Two flat steel levers of hand pruning shears cross at this bolt. One must turn freely on it, and the other must hold it fast.

Measured from the outer face of the turning lever:
- 0 to 4.5 mm: the turning lever, with a plain 8 mm hole, chamfered 0.3 mm at the outer face. Running play 0.03 to 0.10 mm on diameter.
- 4.5 to 9 mm: the fixed lever, tapped M6, with a 0.5 mm chamfer at its near face.
- 9 to 15 mm: an M6 lock nut.

The bolt sets how closely the levers run, and must still be able to draw them together as they wear. Users adjust it with an ordinary metric spanner. It may stand out 4 mm at most in front of the turning lever. The levers load it sideways with up to 1.76 kN. It works outdoors, with oil as the only lubricant. Yearly need: 100,000.

At this number a cold-headed bolt with a rolled thread wastes little steel. I use 23MnB4, hardened to 36 HRC, with the shank ground and the whole bolt nickel plated.

The shank is 7.94 mm, which gives 0.06 mm of play in the hole. It is 3.8 mm long and so ends 0.7 mm before the fixed lever. If it reached that lever, its shoulder would butt there and the bolt couldn't take up wear.

The M6 thread starts at 4.8 mm, after a short neck with a 0.4 mm fillet, and ends at 15.5 mm, just through the nut. The side load acts about 3 mm from the first loaded thread: 1,760 x 3 / 10.7 mm³ is about 490 MPa, which this hardened steel can carry.

The head is a 13 mm hexagon, 3 mm high. It fits a common spanner, stays within the 4 mm and covers the chamfered hole with a broad bearing face.

The part in FreeCAD (millimetres):

```python
"""Pivot bolt."""

import math

import FreeCAD as App
import Part
from FreeCAD import Vector

THREAD_D, THREAD_PITCH = 6, 1  # ISO metric M6
BORE_D = 8
RUN_PLAY = 0.06
BOLT_AF, BOLT_HEAD, BOLT_SHANK, BOLT_L, NECK_R = 13, 3, 3.8, 15.5, 0.4  # head and shank
THREAD_FROM, THREAD_BLANK = BOLT_SHANK + THREAD_PITCH, THREAD_D - 0.65 * THREAD_PITCH


def hexagon(body, across_flats):
    """A round body, trimmed to six flats."""
    corner_r = across_flats / 2 / math.cos(math.pi / 6)
    corners = [
        Vector(corner_r * math.cos(i * math.pi / 3), corner_r * math.sin(i * math.pi / 3), -BOLT_L)
        for i in range(6)
    ]
    prism = Part.Face(Part.makePolygon(corners + corners[:1])).extrude(Vector(0, 0, 2 * BOLT_L))
    return body.common(prism)


def bolt_profile(shank_d):
    """The bolt from its head, which bears on z = 0, to the end of the shank, before any flats."""
    r = BOLT_AF / 2
    return [
        Vector(0, 0, -BOLT_HEAD),
        Vector(r - 0.3, 0, -BOLT_HEAD),
        Vector(r + 1.1, 0, 0.8 - BOLT_HEAD),
        Vector(r + 1.1, 0, 0),
        Vector(shank_d / 2, 0, 0),
        Vector(shank_d / 2, 0, BOLT_SHANK),
    ]


r = THREAD_D / 2
neck_x, neck_z = THREAD_BLANK / 2 + NECK_R, BOLT_SHANK + NECK_R  # centre of the neck radius
neck_start = Vector(neck_x, 0, BOLT_SHANK)
neck_mid = Vector(neck_x - NECK_R * math.sqrt(0.5), 0, neck_z - NECK_R * math.sqrt(0.5))
neck_end = Vector(THREAD_BLANK / 2, 0, neck_z)

head = bolt_profile(BORE_D - RUN_PLAY)
lower = Part.makePolygon(head + [neck_start])
neck = Part.Arc(neck_start, neck_mid, neck_end).toShape()
upper = Part.makePolygon([
    neck_end,
    Vector(THREAD_BLANK / 2, 0, THREAD_FROM),
    Vector(r, 0, THREAD_FROM),
    Vector(r, 0, BOLT_L - 0.6),
    Vector(r - 0.6, 0, BOLT_L),
    Vector(0, 0, BOLT_L),
    head[0],
])
profile = Part.Face(Part.Wire(lower.Edges + [neck] + upper.Edges))
body = profile.revolve(Vector(0, 0, 0), Vector(0, 0, 1), 360)

result = hexagon(body, BOLT_AF)
Part.show(result)
```
